Design the wheel that a servo's motor pinion drives. The pinion is brass: 9 teeth, module 0.3, 20 degrees, profile shift +0.3, on an axis 9.1 mm from the wheel's. The motor can sit 0.03 mm closer than that. The ratio is 5.67 : 1.

Heights are from the deck below. The wheel works in a slot that is open from 0 to 1.6 mm and reaches 8.2 mm from the wheel's axis. Opposite the slot's end a fixed boss stands 8.1 mm from that axis. Another wheel turns just above the slot.

It is carried by a hardened steel pinion whose end has twelve narrow tooth tips, ground to 4.03 mm across, between 0.3 and 1.3 mm. A shoulder above them stops the wheel. The joint passes 85 mN m at 3,300 rpm, both ways, in grease. One per servo, 5,000 a year.

The tooth force is 85 / 7.65 = 11 N, so steel isn't needed. 7075-T6 saves about 0.8 g on a wheel this size, and hard anodising gives its teeth a wearing surface.

The ratio gives 51 teeth. The wheel is 15.84 mm across and 1 mm thick, which leaves 0.28 mm to the end of the slot, 0.18 mm to the boss and 0.3 mm above and below, before coating. The coating thickens the teeth and the motor may sit close, so they are cut 0.06 mm thin, with a shift of -0.1.

The hole is plain, reamed to 4.00 mm. The pinion's hard tips are 0.03 mm larger and bite into the softer aluminium like a knurl, so no keyways are needed. The hole is masked during anodising to keep it soft and to size, and a 0.1 mm lead-in starts the tips straight.

CAD program (CadQuery, mm):

```python
"""First wheel, drawn upside down: height 0 is its upper face, 1.3 mm above the deck, where the pinion enters."""

from math import acos, cos, pi, radians, sin, tan
import cadquery as cq

PRESSURE_ANGLE, BACKLASH = 20, 0.015


class Gear:
    def __init__(self, module, teeth, shift, backlash=BACKLASH):
        self.module, self.teeth, self.shift, self.backlash = module, teeth, shift, backlash


class Stub:
    def __init__(self, tips, hole, grip):
        self.tips, self.hole, self.grip = tips, hole, grip


WHEEL_1 = Gear(0.3, 51, -0.1, 0.06)
WHEEL_1_T = 1
STUB_1 = Stub(4.03, 4, 0.03)
TOOTH_EDGE = 0.1


def polar(r, angle):
    return r * cos(angle), r * sin(angle)


def tip_d(gear):
    return gear.module * (gear.teeth + 2 + 2 * gear.shift)


def root_d(gear):
    return gear.module * (gear.teeth - 2.5 + 2 * gear.shift)


def half_tooth(gear, r):
    """Half the angle that a tooth spans at radius r."""
    a, pitch_r = radians(PRESSURE_ANGLE), gear.module * gear.teeth / 2
    thick = gear.module * (pi / 2 + 2 * gear.shift * tan(a)) - gear.backlash
    b = acos(min(1, pitch_r * cos(a) / r))
    return thick / (2 * pitch_r) + (tan(a) - a) - (tan(b) - b)


def teeth(gear):
    """A gear's outline, with one tooth on +X; the tips reach just past the turned blank."""
    root, tip, step = root_d(gear) / 2, (tip_d(gear) + BACKLASH) / 2, 2 * pi / gear.teeth
    radii = [root + (tip - root) * k / 4 for k in range(5)]
    flank = [(r, half_tooth(gear, r)) for r in radii]
    outline = cq.Workplane("XY").moveTo(*polar(root, -flank[0][1]))
    for k in range(gear.teeth):
        rising = [polar(r, k * step - half) for r, half in flank]
        falling = [polar(r, k * step + half) for r, half in reversed(flank)]
        outline = (
            outline.spline(rising[1:], includeCurrent=True)
            .threePointArc(polar(tip, k * step), falling[0])
            .spline(falling[1:], includeCurrent=True)
            .threePointArc(polar(root, (k + 0.5) * step), polar(root, (k + 1) * step - flank[0][1]))
        )
    return outline.close()


def disc(gear, thick):
    return cq.Workplane("XY").circle(tip_d(gear) / 2).extrude(thick).faces("|Z").edges().chamfer(TOOTH_EDGE)


result = (
    disc(WHEEL_1, WHEEL_1_T)
    .intersect(teeth(WHEEL_1).extrude(WHEEL_1_T))
    .faces("<Z")
    .workplane(origin=(0, 0, 0))
    .cskHole(STUB_1.hole, STUB_1.hole + 2 * TOOTH_EDGE, 90)
)
```
